The guide of a vertical lifting slide is a 6 mm steel plate, 365 mm high, fixed across two columns. Behind it we need an upright that carries the slide's lower rubber buffer and stiffens the plate.

- Datum: the plate's rear face and its vertical centreline.
- The columns' inner faces stand 100 mm to each side of the centreline.
- The buffer is 40 mm across, with its axis 50 mm behind the plate.
- An 8 mm lid closes the upright at top and bottom, flush with the plate's ends. The buffer screws into the upper lid.
- The plate has a central window 56 mm wide, which the upright covers.
- Eight M8 cap screws go through the plate from behind, four on each side, 60 mm from the centreline. Their heads are 13 mm across.
- Load: 3.2 kN down through the buffer.
- Ten a year, indoors.

A closed box behind the plate does both jobs, so I take a length of 100 × 80 × 2 hollow section in S235. The 100 mm side runs back from the plate and puts the buffer's axis, at 50 mm, exactly in the middle of the tube. The buffer's force then goes evenly into all four walls: 3200 N on about 690 mm² is under 5 MPa.

The 80 mm side lies against the plate. It covers the 56 mm window with 12 mm to spare at each edge for welding, and leaves 60 mm to each column for a hexagon key or a hand. The screw heads there stand 60 − 40 − 6.5 = 13.5 mm clear of the tube.

The length is 365 − 2 × 8 = 349 mm, cut square. The buffer pushes 50 mm off the plate, which makes 160 N m; spread over this height, the welds carry it easily. The tube is powder coated with the guide.

CAD program (FreeCAD, mm):

```python
"""Guide post. The origin is the middle of the tube's lower end, 50 behind the plate's rear face and 8 above the plate's lower end; the plate lies toward +x."""

import FreeCAD as App
import Part
from FreeCAD import Vector

GUIDE_H = 365
GUIDE_POST_W = 100
GUIDE_POST_D = 80
GUIDE_POST_WALL = 2
GUIDE_LID_T = 8


def rounded_box(w, h, radius, length):
    """A box along z, centred on the z axis, with its upright edges rounded."""
    box = Part.makeBox(w, h, length, Vector(-w / 2, -h / 2, 0))
    upright = [e for e in box.Edges if abs(e.CenterOfMass.z - length / 2) < 1e-6]
    return box.makeFillet(radius, upright)


def tube(w, h, wall, length):
    """A hollow section along z, w along x."""
    outer = rounded_box(w, h, 2 * wall, length)
    inner = rounded_box(w - 2 * wall, h - 2 * wall, wall, length)
    return outer.cut(inner)


def make_guide_post():
    return tube(GUIDE_POST_W, GUIDE_POST_D, GUIDE_POST_WALL, GUIDE_H - 2 * GUIDE_LID_T)


result = make_guide_post()
Part.show(result)
```
